Needed: the front plate of a wall patch panel, 50,000 a year, at most 150 g. Datum: plate centre, x along, y across, in mm.
- Two port modules drop in from behind at x ±56. Body 89.4 × 34.4, corners R1.5; their flanges, 37.4 wide, rest on the back face.
- Threaded posts of 4.2 diameter, pressed in at x ±5 and ±107, y 0.
- The wall bracket has six tongues, 7 × 2.1, at x 0 and ±91.5, y ±21. Four catches at x ±102 are 10.6 wide; their inner faces stand at y ±25.6 and their hooks reach in to ±23.8. Between its posts and hooks there is 1.75 for the plate.
- It hides the bracket's frame, 254 × 46.4.
- It must fit the bracket facing either way.
- A cord pulls a module outward with 75 N, at worst at x 20; only the four hooks hold the plate.
- Indoor use, visible face.

The 75 N pull between hooks at x ±102 decides the section. Beside each window a 12 mm strip remains, and it takes about 22 N × 82 mm = 1.8 N·m. Flat 1.5 mm steel would see about 410 MPa and yield. Flat 3 mm steel would hold, but it would weigh nearly 200 g and not fit the 1.75 mm between posts and hooks. So the plate is 1.5 mm DC01 with a flange along each long edge, 8 mm high overall. That gives about 77 MPa and 125 g.

It is stamped, bent to an inside radius of one thickness, and powder-coated; the 1.75 mm gap leaves room for the coat. The flanges stop at the notches, which are 12 mm wide with floors at y ±25.4, so that the hooks lap 1.6 mm.

Windows of 90 × 35 mm give the modules 0.3 mm all round. Slots of 8 × 2.4 mm locate the tongues more closely across than along. All openings are symmetric, so the plate fits either way round.

CAD program (FreeCAD, mm):

```python
"""Plate."""

from math import isclose

import FreeCAD as App
import Part
from FreeCAD import Vector

SIDES = (-1, 1)
LENGTH = 254
TONGUE_XS = (-91.5, 0, 91.5)
TONGUE_Y = 21
ARM_X = 102
PLATE_W = 59
PLATE_T = 1.5
PLATE_R = 0.8
NOTCH_W, NOTCH_Y = 12, 25.4
LIP_H, LIP_R, LIP_SLANT, TONGUE_SLOT_L, TONGUE_SLOT_W = 8, 1.5, 3, 8, 2.4
LIP_X, LIP_Y = ARM_X - NOTCH_W / 2, PLATE_W / 2 - PLATE_T - LIP_R
MODULE_X, SCREW_X = 56, 51
STANDOFF_D = 4.2
CARRIER_L = 89.4
CARRIER_W = 34.4
CARRIER_R = 1.5
WINDOW_PLAY = 0.3
SCREW_PLACES = [(module * MODULE_X + side * SCREW_X, 0) for module in SIDES for side in SIDES]
TONGUE_PLACES = [(x, side * TONGUE_Y) for side in SIDES for x in TONGUE_XS]


def block(length, width, height, x=0, y=0, z=0):
    """Box centred on x and y, standing on z."""
    return Part.makeBox(length, width, height, Vector(x - length / 2, y - width / 2, z))


def edges_along(shape, axis):
    """Straight edges parallel to the axis."""
    return [
        e
        for e in shape.Edges
        if isclose(abs(e.tangentAt(e.FirstParameter).dot(axis)), 1, abs_tol=1e-6)
    ]


def trough(width, z, radius):
    """Block as long as the flanges, with its long bottom edges rounded."""
    body = block(2 * LIP_X, width, LIP_H, z=z)
    bottom = [e for e in edges_along(body, Vector(1, 0, 0)) if e.CenterOfMass.z < z + LIP_H / 2]
    return body.makeFillet(radius, bottom)


plate = block(LENGTH, PLATE_W, PLATE_T)
for side in SIDES:
    for end in SIDES:
        plate = plate.cut(
            block(NOTCH_W, PLATE_W, PLATE_T, end * ARM_X, side * (NOTCH_Y + PLATE_W / 2))
        )
    plate = plate.cut(block(2 * ARM_X, PLATE_W, PLATE_T, 0, side * (LIP_Y + PLATE_W / 2)))
plate = plate.removeSplitter()
corners = [
    e
    for e in edges_along(plate, Vector(0, 0, 1))
    if not isclose(abs(e.CenterOfMass.y), LIP_Y, abs_tol=1e-5)
]
plate = plate.makeFillet(PLATE_R, corners)

# flanges, bent toward the wall, with slanted ends
channel = trough(PLATE_W, 0, LIP_R + PLATE_T)
inside = trough(PLATE_W - 2 * PLATE_T, PLATE_T, LIP_R)
triangle = Part.makePolygon([
    Vector(LIP_X, -PLATE_W, LIP_R + PLATE_T),
    Vector(LIP_X, -PLATE_W, LIP_H),
    Vector(LIP_X - LIP_SLANT, -PLATE_W, LIP_H),
    Vector(LIP_X, -PLATE_W, LIP_R + PLATE_T),
])
slant = Part.Face(triangle).extrude(Vector(0, 2 * PLATE_W, 0))
slants = [slant, slant.mirror(Vector(0, 0, 0), Vector(1, 0, 0))]
plate = plate.fuse(channel.cut(inside).cut(slants)).removeSplitter()

windows = []
for side in SIDES:
    window = block(
        CARRIER_L + 2 * WINDOW_PLAY, CARRIER_W + 2 * WINDOW_PLAY, PLATE_T, side * MODULE_X
    )
    windows.append(window.makeFillet(CARRIER_R, edges_along(window, Vector(0, 0, 1))))

screw_holes = [Part.makeCylinder(STANDOFF_D / 2, PLATE_T, Vector(x, y, 0)) for x, y in SCREW_PLACES]

r = TONGUE_SLOT_W / 2
h = TONGUE_SLOT_L / 2 - r
outline = Part.Wire([
    Part.Arc(Vector(h, -r, 0), Vector(h + r, 0, 0), Vector(h, r, 0)).toShape(),
    Part.LineSegment(Vector(h, r, 0), Vector(-h, r, 0)).toShape(),
    Part.Arc(Vector(-h, r, 0), Vector(-h - r, 0, 0), Vector(-h, -r, 0)).toShape(),
    Part.LineSegment(Vector(-h, -r, 0), Vector(h, -r, 0)).toShape(),
])
slot = Part.Face(outline).extrude(Vector(0, 0, PLATE_T))
tongue_slots = [slot.translated(Vector(x, y, 0)) for x, y in TONGUE_PLACES]

result = plate.cut(windows + screw_holes + tongue_slots)
Part.show(result)
```
